A servo motor's holding brake squeezes the shaft's friction disc between a sprung plate and a fixed one. This is the fixed one. It takes 108 N from the disc and half of the 1.2 N m holding torque.

It rests on three spacers, 5.0 across, standing on radius 23 at 90, 210 and 330°, and M3 button-head screws clamp it there; their heads are 5.7 across and 1.65 high. Take the spacers' ends as z 0, rearward positive. Three longer M3 screws pass by on radius 23 at 30, 150 and 270°. The friction disc is 39.6 across. Its drive hub is 24 across corners, turns with the shaft and reaches z 3.8, so it passes through your part. A bearing retainer, 41 across, begins at z 3.88, and the housing wall is 26.8 from the axis. The face toward the disc sets the brake's air gap of 0.12 mm, so it has to be flat. 60,000 a year.

Thickness is settled from behind. Between the spacers and the retainer are 3.88 mm, and the screw heads need 1.65. A 2 mm plate keeps the heads 0.23 mm short of the retainer's face; at 2.5 mm their domed tops would reach 0.27 mm past it, close beside its rim.

It is blanked from DC01 steel, drilled, ground on both faces and nickel-plated. Grinding gives the flat face that the air gap depends on, and the disc a smooth surface to hold on.

The 26 mm bore clears the turning hub by 1 mm all round and still leaves the disc a friction band from 26 to 39.6 mm across. The outside is 51.6 mm, which leaves about 1 mm to the housing wall.

Three 3.4 mm holes take the clamping screws. Half the brake's torque puts 600 / (3 × 23) = 8.7 N on each, which clamping friction carries easily. Three open notches, 4 mm wide, let the longer screws pass.

CAD program (OpenSCAD, mm):

```openscad
// Fixed plate.

$fn = 192;

CLEAR_3 = 3.4;  // clearance hole
BRAKE_D = 52;
PLATE_T = 2;
BRAKE_SCREW_R = 23;
PLATE_ANGLES = [90, 210, 330];
THROUGH_ANGLES = [30, 150, 270];
PLATE_BORE = 26;
PLATE_HOLE = CLEAR_3;
SCREW_NOTCH = 4;
PLATE_D = BRAKE_D - 0.4;

// A brake plate's outline; notches are open to the rim.
module notched_disc(bore, width, angles) {
    difference() {
        circle(d = PLATE_D);
        circle(d = bore);
        for (angle = angles)
            rotate(angle)
                hull()
                    for (x = [0, 6])
                        translate([BRAKE_SCREW_R + x, 0])
                            circle(d = width);
    }
}

linear_extrude(PLATE_T)
    difference() {
        notched_disc(PLATE_BORE, SCREW_NOTCH, THROUGH_ANGLES);
        for (angle = PLATE_ANGLES)
            rotate(angle)
                translate([BRAKE_SCREW_R, 0])
                    circle(d = PLATE_HOLE);
    }
```
